- Holds a hydraulic speed regulator beside an air cylinder, so that the cylinder's rod cannot shoot out when its load is lost.
- Datum: the cylinder's axis at its front face.
- The cylinder's cap is 136 mm square, with four M12 threads on a 110 mm square and a 60 mm collar standing 46 mm forward at the centre.
- The regulator is parallel to the cylinder, 90 mm to one side. Its 40 mm body ends in a shoulder level with the cap's face, followed by an M27 × 2 nose 26 mm long and a 13.5 mm nut.
- Worst pull: the cylinder's full 8.6 kN, forward along the regulator's axis.
- The screws must come out from the front. Dusty surroundings.
- 200 a year.

The regulator's shoulder is level with the cap, so a flat plate can lie across both. It is laser-cut from 9.53 mm S355 and blackened.

Two of the cylinder's four threads hold it, through 13.5 mm holes. The plate covers only that side: its inner edge is 35 mm from the cylinder's axis, 5 mm clear of the collar. Once the regulator is off, it can be removed without touching the cylinder's rod.

The pull acts 35 mm outside the screws: 8.6 kN × 35 mm = 301 N m. Across the two screw holes, 111 mm of width remains, and the stress is 179 MPa, half of yield. The plate also spans the 110 mm between the screws: half the pull, 4.3 kN × 55 mm = 237 N m, bends it across the regulator's hole, where 54 mm of width remains. There the stress is 289 MPa, four fifths of yield, and this section governs. The inner edge bears on the cap, 20 mm behind the screws.

A 28 mm hole takes the regulator's nose. Plate and nut use 23 mm of its 26 mm thread. The outline tapers to the regulator, where the moment about the line of the screws falls away.

The part in CadQuery (millimetres):

```python
"""Damper plate. It is screwed to the lift cylinder's front cap, ISO 15552, and holds the speed regulator by its nose. The origin is the cylinder's axis."""

import cadquery as cq

PLATE = 9.53
BREAK = 0.5  # room all round the regulator's nose
CLEAR = {3: 3.4, 4: 4.5, 6: 6.6, 8: 9, 10: 11, 12: 13.5, 20: 22}
LIFT_CYLINDER = (125, 136, 50, 730, 110, 12, 60, 46, 32, 65, 27, 54)
DAMPER = (40, 700, 27, 26, 14, 12, 34)
DAMPER_X = -90
DAMPER_EAR = 27


def rounded_plate(*corners):
    """A plate with the outline's corners (x, y, radius)."""
    body = cq.Workplane("XY").polyline([c[:2] for c in corners]).close().extrude(PLATE)
    for x, y, radius in corners:
        if radius:
            body = body.edges(cq.selectors.NearestToPointSelector((x, y, PLATE / 2))).fillet(radius)
    return body


screw, edge = LIFT_CYLINDER[4] / 2, 14
half = [(edge + 6 - screw, screw + edge, 8), (-screw - edge, screw + edge, edge), (DAMPER_X - DAMPER_EAR, DAMPER_EAR / 2, DAMPER_EAR)]
plate = (
    rounded_plate(*half, *[(x, -y, r) for x, y, r in half[::-1]])
    .faces(">Z")
    .workplane(origin=(0, 0, PLATE))
    .pushPoints([(-screw, s * screw) for s in (-1, 1)])
    .hole(CLEAR[12])
    .faces(">Z")
    .workplane(origin=(0, 0, PLATE))
    .pushPoints([(DAMPER_X, 0)])
    .hole(DAMPER[2] + 2 * BREAK)
)

result = plate
```
